This piece joins two folding propeller blades to the flat top of a motor bell, 95 mm across. From the rotor's axis, four M4 screws go down into the bell at 14.5 mm along the propeller and 5.5 mm across, and a 10 mm pilot on the shaft stands 4 mm above the bell. The blades pivot 32.5 mm out on either side, each on a sleeve held by an M5 screw from above; that screw must find its thread here and reaches 5.1 mm below the top face without touching the bell. Each blade pulls outward with 2.8 kN at 4,200 rpm, shared with a second plate above the blades, and the pair, 850 mm across, lifts with 200 N. The drone works in rain and spray. 4,000 a year are wanted.

All the features lie in one plane, so I cut the outline by laser from 7075-T6 plate and then drill, ream and tap the holes in a jig. The thickness of 6.35 mm gives the M5 screw its full 5.1 mm of thread and leaves about 1.3 mm between its tip and the bell. The outline is a round-ended bar of 90 × 26 mm, which lies wholly on the bell, with 12.5 mm from each pivot to the end. For the pull, the weakest section is across the 10 mm centre hole: 16 × 6.35 = 102 mm². If this plate took the whole 2.8 kN, it would see 28 MPa there. The lift bends it harder. Each blade's 100 N acts at about three quarters of the propeller's radius, 304 mm beyond the M4 screws, which makes 30.4 N·m. Their holes leave 17 mm of width, with a section modulus of 17 × 6.35² / 6 = 114 mm³, so this plate alone would see about 270 MPa, and about 290 MPa with the pull. 7075-T6 yields at about 460 MPa, so it holds. The centre hole is reamed to fit the pilot, which centres the propeller; the M4 holes are 4.5 mm and only clamp. Bare 7075 pits in rain and spray beside stainless screws, so I have the plate anodised 10 µm thick and sealed after tapping. The centre hole then closes by about 0.01 mm and still passes the pilot, which is turned to 9.96 mm. The M5 threads close by about 0.02 mm on their pitch diameter, within the 0.024 mm that a screw of the usual 6g tolerance leaves free.

The part in CadQuery (millimetres):

```python
"""Lower hub, of 7075-T6 plate; anodised 0.01 thick and sealed after tapping."""

import cadquery as cq

CLEAR = {3: 3.4, 4: 4.5, 5: 5.5}
PILOT = (10, 4)
PIVOT_R = 32.5
HUB = (90, 26)
LOWER_HUB_THICK = 6.35
HUB_SCREWS = [(x, y) for x in (-14.5, 14.5) for y in (-5.5, 5.5)]

PIVOTS = [(-PIVOT_R, 0), (PIVOT_R, 0)]
PIVOT_TAP = 5

result = (
    cq.Workplane("XY")
    .slot2D(*HUB)
    .extrude(LOWER_HUB_THICK)
    .faces(">Z")
    .workplane(origin=(0, 0, LOWER_HUB_THICK))
    .hole(PILOT[0])
    .pushPoints(HUB_SCREWS)
    .hole(CLEAR[4])
    .faces(">Z")
    .workplane(origin=(0, 0, LOWER_HUB_THICK))
    .pushPoints(PIVOTS)
    .hole(PIVOT_TAP)
)
```
